Design the gear that drives the input of a hollow precision reducer. A small motor turns it through a pinion; 60 are needed a year.

Datum: the end face of the reducer's input flange, positive away from the reducer.

- Input flange: 32 mm outside, 6.6 mm thick, with six M3 threads on a 25.5 mm circle, 4.5 mm deep.
- A fixed cable tube, 14 mm across, passes through the centre; the flange's own bore is 19 mm.
- Pinion: stainless steel, 24 teeth, module 1, 20°, with its teeth from 2 to 9 mm and its axis 42 mm away.
- Speed ratio 2.5:1; motor torque 0.25 N m; this gear turns at up to 250 rpm both ways.
- This gear's share of the backlash is 0.04 mm.
- A motor plate lies at 17.5 mm. Spacers leave a radius of 38 mm free.
- Greased, inside a closed housing.

A ratio of 2.5 to a 24-tooth pinion means 60 teeth, and the 42 mm centre distance agrees: (60 + 24)/2. The tips reach a radius of 31 mm, inside the free 38 mm.

Brass C360 turns and hobs cleanly and runs well against stainless steel, which tends to gall on its own kind. The tooth force is 0.25/0.012 = 21 N. On a 6 mm face that bends the teeth with about 8 MPa, so strength isn't the issue; running true is. The face sits within the pinion's 7 mm, so small axial errors don't lose contact.

A 3 mm deep recess, 32.05 mm across, centres the gear on the flange's outside. The 19 mm bore continues the flange's own and clears the cable tube by 2.5 mm all round. The gear is hobbed on that bore, its teeth 0.04 mm thin for its share of the backlash. Six 3.4 mm holes pass the screws through 8.5 mm of solid hub.

The model, in CadQuery:

```python
"""Reducer gear. The input flange's end face lies at z = -35.5, and z points toward the reducer, against the brief's datum."""

import math
import cadquery as cq

CLEAR = {2: 2.4, 2.5: 2.9, 3: 3.4, 4: 4.5, 5: 5.5}
PLAY = 0.05
GEAR_IN_Z = -35.5
GEAR_IN_D = 32
GEAR_IN_PCD = 25.5
GEAR_BORE = 19
MODULE = 1
BIG_TEETH = 60
BACKLASH = 0.04
BIG_Z0 = -44
BIG_Z1 = -32.5
BIG_FACE = 6
BIG_HUB_R = 19


def polar(r, angle):
    return r * math.cos(math.radians(angle)), r * math.sin(math.radians(angle))


def circle_of(r, count, start=0):
    return [polar(r, start + 360 * k / count) for k in range(count)]


INPUT_BOLTS = circle_of(GEAR_IN_PCD / 2, 6)


def gear_teeth(teeth, z):
    """Involute teeth of 20 degrees, the first on +x."""
    pitch = teeth * MODULE / 2
    base, root, tip = pitch * math.cos(math.radians(20)), pitch - 1.25 * MODULE, pitch + MODULE
    roll = lambda r: math.degrees(math.tan(math.acos(base / r)) - math.acos(base / r))
    half = math.degrees((math.pi * MODULE / 2 - BACKLASH) / (2 * pitch)) + roll(pitch)
    at_root, at_pitch, at_tip = (half - roll(r) for r in (root, pitch, tip))
    rim = cq.Workplane("XY", origin=(0, 0, z)).moveTo(*polar(root, -at_root))
    for k in range(teeth):
        mid = 360 * k / teeth
        rim = (
            rim.threePointArc(polar(pitch, mid - at_pitch), polar(tip, mid - at_tip))
            .threePointArc(polar(tip, mid), polar(tip, mid + at_tip))
            .threePointArc(polar(pitch, mid + at_pitch), polar(root, mid + at_root))
            .threePointArc(polar(root, mid + 180 / teeth), polar(root, mid + 360 / teeth - at_root))
        )
    return rim.close()


hub = cq.Workplane("XY", origin=(0, 0, BIG_Z0)).circle(BIG_HUB_R).extrude(BIG_Z1 - BIG_Z0)

gear = (
    gear_teeth(BIG_TEETH, BIG_Z0)
    .extrude(BIG_FACE)
    .union(hub)
    .faces(">Z")
    .workplane(origin=(0, 0, BIG_Z1))
    .cboreHole(GEAR_BORE, GEAR_IN_D + PLAY, BIG_Z1 - GEAR_IN_Z)
    .pushPoints(INPUT_BOLTS)
    .hole(CLEAR[3])
)

result = gear
```
